This is the left half of the insulating body of a flush wall-box breaker, and it carries the phase contacts, their arc chamber and one terminal. Measured from the middle of the visible face (back, up), it holds a 2 mm rocker pin at (4.5, 2) and a 2 mm main pin at (20, 10), each loaded with about 15 N, and passes 2 mm rivets at (4.9, ±17.8), (31, -19.4) and (27.5, 19.4); seven arc plates, 0.8 mm thick, stand at 1.8 mm pitch from 13.1 mm back, between 10.6 and 19.6 mm below the middle, and a 4 mm² wire enters from behind, 17.4 mm to the left and 9.85 mm below the middle. The rocker, 12.9 mm in radius, swings 44 degrees between stops in this half. Two solenoids lie side by side with a screen between them; their yokes, 13.9 mm long and 8 mm wide, run back from (27, 3.5), and the left one stands on the floor. The bimetal's support presses in by a foot 1 mm thick, 32.5 to 38 mm back and 15 mm up, and its M2 calibration screw is reached from above, 34.6 mm back and 6 mm to the left. The front cover snaps over one lug above and one below, 11.35 mm to the left. It meets the other half 0.5 mm left of the middle and must stay within 22.5 mm to the left, 47.4 mm of height and 48 mm of depth, while it withstands the gas of a 3 kA arc, in 100,000 units a year.

The shell must insulate, locate many small parts and let arc gas out. One injection moulding in flame-retardant PA6 does all three, and at 100,000 a year it pays for a mould with slides.

Everything is laid in from the open side, so the core forms all seats in one direction. The side walls are 1.4 mm and the front and floor 1.2 mm, with 0.5 degree draft inside and out, which keeps the walls even.

The pin holes are 1.94 mm, so a 2 mm pin presses in with 0.06 mm of interference. Their blind ends leave 0.8 mm of plastic between the pins and the outside. Rivets run in tubes about 5 mm square, closed off from the inside.

A comb 2.7 mm deep holds one edge of each arc plate. Ten slots of 1.2 x 7.2 mm in the underside give the gas 86 mm². The wire hole flares outward to a funnel, so that strands find the terminal.

The model, in build123d:

```python
"""Phase shell. From the middle of the visible face, X runs back, Y up and Z to the right."""

from build123d import *

DRAFT = 0.5
FACE_T = 2
MODULE = 11.35  # middle of each module
LUG_X, LUG_W, LUG_Y = MODULE, 3, (5.4, 7.9)
ROCKER_W = 17.6
PIVOT = (4.5, 2)
SIDE = 22.2
FLOOR = -21
SEAM = -0.5
STEP, BACK, NOSE, HALF, WALL = 11.5, 44, 20.8, 22.5, 1.4
RIVETS = [(4.9, -17.8), (4.9, 17.8), (31, -19.4), (27.5, 19.4)]
RIVET_GRIP, TUBE, KERB = 42, 5.2, 1.1
PIN_TIGHT = 1.94
PIN_FOOT = -21.4
BARRIER = (10.8, 12.1, -0.84)  # front, back and top of the rib that stops the rocker
VENTS, VENT_W, ROCKER_ROOM = [13.8 + 2.4 * i for i in range(6)], 1.2, 13.4
PHASE_VENTS = [(y, *x) for y in VENTS[:5] for x in ((-18.2, -11), (-9.5, -2.3))]
MAIN = (20, 10)
PHASE_WEB = -14.85
JOURNAL = 4
JOURNAL_L = 4.4
ARM_T = 1.2
ARM_OFF = 0.75
STRIP_T = 1
STRIP_R = 0.8
TONGUE_Z = 11.9
TONGUE = [(42.3, -TONGUE_Z), (33.75, -TONGUE_Z), (33.75, -4.7), (40, -4.7)]
RUNNER = [(31, -3.4), (23.7, -3.4), (23.7, -8.3), (26, -10.6), (26, -19.6)]
RUNNER_T = 0.8
CAGE_T = 1.2
CAGE_W = 7
CAGE_L = 6
CAGE_Y = 39.3
CAGE_Z = 7.1
PHASE_IN = -17.4
WIRE_HOLE, DRIVER_HOLE = (4.4, 3.1), 5
PLATES = [13.1 + 1.8 * i for i in range(7)]
PLATE_T = 0.8
PLATE_Z = (-19.6, -10.6)
COMB = 2.7
BIMETAL_X = -6
SUPPORT = [(32.4, 19.2), (39.9, 19.2), (39.9, 15), (30.7, 15)]
SUPPORT_FOOT = (32.5, 38, FLOOR)
ADJUSTER_Y = 34.6
SOLENOID_AT = (27, 3.5)
YOKE_L = 13.9
YOKE_W = 8
FLANGE_W = 9.8
PHASE_X = PHASE_WEB - ARM_OFF
SUPPORT_Z = SUPPORT[-1][1]


def polygon(points):
    return Face(Wire.make_polygon(points))


def rectangle(x0, x1, y0, y1, radius=0):
    face = polygon([(x0, y0), (x1, y0), (x1, y1), (x0, y1)])
    return face.fillet_2d(radius, face.vertices()) if radius else face


def drafted(face, root, tip, mode=Mode.ADD, plane=Plane.XY, angle=DRAFT):
    """Extrudes a face from the height root to the height tip, narrowing on the way."""
    solid = Solid.extrude_taper(face, (0, 0, abs(tip - root)), angle)
    add(plane * Pos(Z=root) * (solid if tip > root else solid.mirror(Plane.XY)), mode=mode)


def rib(x0, x1, y0, y1, root, tip, mode=Mode.ADD, plane=Plane.XY):
    drafted(rectangle(*sorted((x0, x1)), *sorted((y0, y1))), root, tip, mode, plane)


def post(at, d, root, tip, mode=Mode.ADD):
    drafted(Pos(*at) * Face(Wire.make_circle(d / 2)), root, tip, mode)


def block(x0, x1, y0, y1, z0, z1, mode=Mode.ADD):
    add(Pos(min(x0, x1), min(y0, y1), min(z0, z1)) * Solid.make_box(abs(x1 - x0), abs(y1 - y0), abs(z1 - z0)), mode=mode)


def rod(at, d, z0, z1, mode=Mode.ADD, plane=Plane.XY):
    add(plane * Pos(*at, min(z0, z1)) * Solid.make_cylinder(d / 2, abs(z1 - z0)), mode=mode)


def bent(line, thickness, radius):
    """The section of a strip that is bent along a centre line."""
    with BuildSketch() as section:
        with BuildLine():
            FilletPolyline(*line, radius=radius + thickness / 2)
        trace(line_width=thickness)
    return section.sketch


def case_outline(root, tip, inset=0, mode=Mode.ADD):
    drafted(rectangle(FACE_T + inset * 0.85, STEP + 4, inset - NOSE, NOSE - inset, 0.6), root, tip, mode)
    drafted(rectangle(STEP + inset, BACK - inset, inset - HALF, HALF - inset, 0.6 if inset else 1.2), root, tip, mode)


def rivet_tubes(root, tip):
    for y, z in RIVETS:
        rib(max(y - TUBE / 2, 2.6), y + TUBE / 2, z - TUBE / 2 + (0.4 if z < 0 else 0), z + TUBE / 2 - (0.4 if z > 0 else 0), root, tip)


def rivet_holes(root, tip):
    for at in RIVETS:
        post(at, 2.45, root, tip, Mode.SUBTRACT)
        for way in (-1, 1):
            rod(at, 3.7, way * RIVET_GRIP / 2, way * SIDE, Mode.SUBTRACT)


def cover_lugs(x):
    for way in (-1, 1):
        ramp = [(LUG_Y[0] - 0.2, 20.4), (LUG_Y[1], 20.4), (LUG_Y[1], 21.45), (LUG_Y[1] - 0.6, 21.45)]
        extrude(Pos(Z=x) * polygon([(y, way * z) for y, z in ramp]), LUG_W / 2, both=True)


def wire_entry(x, way):
    """A funnel that leads into the open cage."""
    z = way * (CAGE_Z + CAGE_T + WIRE_HOLE[1] / 2)
    sections = [Plane.YZ.offset(y) * Pos(z, x) * Wire.make_rect(WIRE_HOLE[1] + flare, WIRE_HOLE[0] + flare / 2) for y, flare in ((CAGE_Y + CAGE_L / 2, 0), (BACK - 1.1, 0), (BACK + 0.1, 2))]
    return Solid.make_loft(sections, ruled=True)


def terminal_holes(x, way):
    add(wire_entry(x, way), mode=Mode.SUBTRACT)
    rod((CAGE_Y, x), DRIVER_HOLE, -way * (HALF - 2), -way * HALF, Mode.SUBTRACT, Plane.XZ)


def cage_guide(way, root, tip):
    rib(CAGE_Y - CAGE_L / 2 - 1.45, CAGE_Y - CAGE_L / 2 - 0.1, way * (TONGUE_Z + 0.55), way * (HALF - 1), root, tip)


def cage_wall(way, root, tip, end):
    """The stop of the open cage, and the stop of the wire, on which the tongue rests."""
    y0, y1, z0, z1, z2 = CAGE_Y - CAGE_L / 2 - 1.3, CAGE_Y - CAGE_L / 2 - 0.1, CAGE_Z - 1.75, CAGE_Z - 0.05, TONGUE_Z - 0.55
    drafted(polygon([(y, way * z) for y, z in ((y0, z0), (end, z0), (end, z1), (y1, z1), (y1, z2), (y0, z2))][::way]), root, tip)


def tongue_stop(way, root, tip):
    rib(TONGUE[1][0] - 1.85, TONGUE[1][0] - 0.65, way * 6, way * 10, root, tip)


def vents(slots):
    return [Pos(y - VENT_W / 2, -HALF - 5, x0) * Solid.make_box(VENT_W, 7, x1 - x0) for y, x0, x1 in slots]


def solenoid_seat():
    """A kerb round the solenoid that stands on the floor, and four posts that hold both solenoids and the screen between them."""
    y, z = SOLENOID_AT
    block(y - 1.05, BACK - 1, z - FLANGE_W / 2 - 1.15, z + FLANGE_W / 2 + 1.15, FLOOR, FLOOR + KERB)
    block(y - 0.05, y + YOKE_L + 0.15, z - FLANGE_W / 2 - 0.15, z + FLANGE_W / 2 + 0.15, FLOOR, FLOOR + KERB, Mode.SUBTRACT)
    inner, outer = YOKE_W / 2 + 0.05, YOKE_W / 2 + 1.25
    corner = [(-1.25, 1.1), (-0.05, 1.1), (-0.05, inner), (STRIP_T, inner), (STRIP_T, outer), (-1.25, outer)]
    for way in (-1, 1):
        drafted(polygon([(y + u, z + way * v) for u, v in corner][::way]), FLOOR, SEAM - 2)
        rib(y + YOKE_L - STRIP_T, BACK - 1, z + way * inner, z + way * outer, FLOOR, SEAM - 2)


with BuildPart() as shell:
    case_outline(SEAM, -SIDE)
    case_outline(SEAM, FLOOR, WALL, Mode.SUBTRACT)
    rivet_tubes(FLOOR, SEAM)
    rib(0, 8, PIVOT[1] - ROCKER_ROOM, PIVOT[1] + ROCKER_ROOM, SEAM, FLOOR, Mode.SUBTRACT)  # room for the rocker
    rib(*BARRIER[:2], 0.6 - NOSE, BARRIER[2], FLOOR, SEAM)
    rod(PIVOT, 4.2, FLOOR, -MODULE - ROCKER_W / 2 - 0.15)
    post(MAIN, 6.2, FLOOR, PHASE_X - ARM_T / 2 - 0.15)
    rod(MAIN, JOURNAL + 0.3, PHASE_WEB - JOURNAL_L - 0.15, PHASE_WEB, Mode.SUBTRACT)
    solenoid_seat()
    block(BARRIER[1] - 0.5, RUNNER[-1][0] + 1.9, 1 - HALF, PLATE_Z[1] + 1, FLOOR, FLOOR + COMB)  # comb of the arc chute
    for y in PLATES:
        block(y - 0.02, y + PLATE_T + 0.02, PLATE_Z[0] - 0.05, PLATE_Z[1] + 0.05, FLOOR, FLOOR + COMB, Mode.SUBTRACT)
    block(RUNNER[-1][0] - 0.55, RUNNER[-1][0] + 0.7, PLATE_Z[0] - 0.3, PLATE_Z[1] + 1, FLOOR, FLOOR + COMB, Mode.SUBTRACT)  # room for the runner
    block(PLATES[-1] - 0.02, RUNNER[-1][0], PLATE_Z[1] - 0.8, PLATE_Z[1] + 1, FLOOR, FLOOR + COMB, Mode.SUBTRACT)
    with BuildPart():  # seat of the fixed contact
        block(RUNNER[1][0] - 1.5, RUNNER[1][0] + 3, RUNNER[2][1] + 0.8, -2, FLOOR, FLOOR + 2)
        extrude(Pos(Z=FLOOR) * bent(RUNNER, RUNNER_T + 0.1, STRIP_R - 0.05), 2, dir=(0, 0, 1), mode=Mode.SUBTRACT)
    top = PHASE_IN + CAGE_W / 2
    cage_guide(-1, FLOOR, top)
    cage_wall(-1, FLOOR, top, BACK - 1)
    tongue_stop(-1, FLOOR, top)
    rib(SUPPORT_FOOT[0] - 1.3, SUPPORT_FOOT[1] + 1.3, SUPPORT_Z - 1.8, SUPPORT_Z + 1.8, FLOOR, FLOOR + 3)  # socket of the bimetal support
    block(*SUPPORT_FOOT[:2], SUPPORT_Z - STRIP_T / 2 + 0.03, SUPPORT_Z + STRIP_T / 2 - 0.03, FLOOR, FLOOR + 3, Mode.SUBTRACT)
    add(vents(PHASE_VENTS), mode=Mode.SUBTRACT)
    cover_lugs(-LUG_X)
    terminal_holes(PHASE_IN, -1)
    rod((ADJUSTER_Y, BIMETAL_X), 2.2, 2 - HALF, -HALF, Mode.SUBTRACT, Plane.XZ)
    for at in (PIVOT, MAIN):
        rod(at, PIN_TIGHT, PIN_FOOT, PHASE_WEB, Mode.SUBTRACT)
    rivet_holes(SEAM, -SIDE)

result = shell.part
```
